Seven joints of a glass-lifting cart, in its boom and at the foot of the lift cylinder, share one pin. At each, two 12 mm plates with 30 mm holes stand 100 mm apart inside. Between them sits either a cylinder's eye, 98 mm wide, which pulls with up to 84 kN, or a boss on two bronze bushes centred 33 mm each side of the middle, loaded with up to 100 kN. The joint turns slowly under load, outdoors, and must be greased at mid-width from the pin's right end through an M8 nipple. On the left a 5 mm keeper plate with two 6.6 mm holes, 15 mm apart, must hold the pin in and stop it from turning; a flat on the keeper lies 0.3 mm from a stop welded to the left plate. 1,400 a year.

Bending decides the material. With 84 kN spread over the eye, the middle sees 42 kN × (56 − 24.5) mm = 1.32 kN m, and a plain 30 mm pin then reaches about 500 MPa. The 3 mm grease hole opens at this very section: where it faces the stretched side, the stress rises to about 570 MPa, and to over twice that at the hole's edge. S355 would yield, so the pin is 42CrMo4, quenched and tempered to a yield of at least 650 MPa, turned, induction-hardened for wear and ground to 29.94 mm. The hole's mouth, still sharp in the model, must be rounded and polished before hardening, for a crack would start there.

A 44 mm head, 5 mm thick, rests on the right plate. No grinding wheel can reach right into the corner under it, and what the wheel leaves there would foul the 30 mm hole: so an undercut 2.5 mm wide and 0.3 mm deep, its corner rounded by 0.3 mm, is turned into the shank there before it is ground. The right plate still bears on 9.5 mm of shank, at up to 50 kN / (9.5 × 30 mm) = 175 MPa, about half the yield of S355. The shank is 124.5 mm long for 124 mm of grip, so the keeper does not squeeze the plates together. Two M6 threads, 15 deep, hold the keeper; two off-centre screws also key it against turning. Grease enters through the head, follows a 6.8 mm bore to the middle and leaves by a 3 mm cross hole. The bore stops just past there, so the keeper's end stays solid. A longer lead chamfer helps the pin into the far plate.

The part in build123d (millimetres):

```python
"""Boom pin. It stands on end: +Z is the cart's right, and z = 0 is the right plate's outer face, where the head bears."""

from build123d import *

plate_t = 12
pitch_of = {3: 0.5, 4: 0.7, 5: 0.8, 6: 1, 8: 1.25, 10: 1.5, 12: 1.75}
running_play = 0.06
end_play = 0.5
edge_break = 1
nipple_thread = 9
keeper_thread = 2.5
outer_tube = (100, 150, 8, 12)
boom_half = outer_tube[0] / 2
grip_half = boom_half + plate_t
pin_d = 30
keeper_t = 5
grease_way = 6.8
grease_outlet = 3
nipple_recess = (18, 10)
undercut = (2.5, 0.3)  # width and depth; it lets the grinding wheel run out under the head


def at(x, y, z, axis=(0, 0, 1)):
    return Location(Plane((x, y, z), (0, 1, 0) if axis[0] else (1, 0, 0), axis))


def outline(*corners, mode=Mode.ADD):
    """A polygon; a corner (x, y, r) is rounded."""
    face = Face(Wire.make_polygon([c[:2] for c in corners]))
    for x, y, radius in (c for c in corners if len(c) > 2):
        face = face.fillet_2d(radius, [face.vertices().sort_by_distance((x, y, 0))[0]])
    add(face, mode=mode)


def peg(d, length, place, mode=Mode.ADD):
    """A cylinder that stands on a place."""
    add(Solid.make_cylinder(d / 2, length).moved(place), mode=mode)


def drill(d, depth, place):
    """A hole that goes down from a place."""
    peg(d, depth, place * Pos(0, 0, -depth), Mode.SUBTRACT)


def core_depth(d, depth):
    return depth + 3 * pitch_of[d]


def blind_hole(d, depth, place):
    drill(d, depth, place)
    add(Solid.make_cone(d / 2, 0, 0.3 * d).moved(place * Pos(0, 0, -depth) * Rot(180, 0, 0)), mode=Mode.SUBTRACT)


def blind_thread(d, depth, place):
    drill(d, depth, place)
    blind_hole(d - pitch_of[d], core_depth(d, depth), place)


def pin(d, grip, head, screw, screws, outlets=(), recessed=False):
    """screws: where the keeper's screws stand. outlets: where the grease comes out, from the middle of the grip."""
    r, end, c, (wide, deep) = (d - running_play) / 2, -grip - end_play, edge_break, undercut
    with BuildPart() as part:
        with BuildSketch(Plane.XZ):
            outline((0, end), (r - c, end), (r, end + 2 * c), (r, -wide), (r - deep, deep - wide), (r - deep, 0, deep), (head / 2, 0), (head / 2, keeper_t - c), (head / 2 - c, keeper_t), (0, keeper_t))
        revolve(axis=Axis.Z)
        for x, y in screws:
            blind_thread(screw, keeper_thread * screw, at(x, y, end, (0, 0, -1)))
        if recessed:
            drill(*nipple_recess, at(0, 0, keeper_t))
        if outlets:
            drill(8, nipple_thread + recessed * nipple_recess[1], at(0, 0, keeper_t))
            drill(grease_way, grease_depth(grip, outlets), at(0, 0, keeper_t))
        for z in outlets:
            drill(grease_outlet, d / 2, at(d / 2, 0, z - grip / 2, (1, 0, 0)))
    return part.part


def grease_depth(grip, outlets):
    return keeper_t + grip / 2 - min(outlets) + grease_outlet


boom_pin = (pin_d, 2 * grip_half, 44, 6, [(0, -7.5), (0, 7.5)], [0])

result = pin(*boom_pin)
```
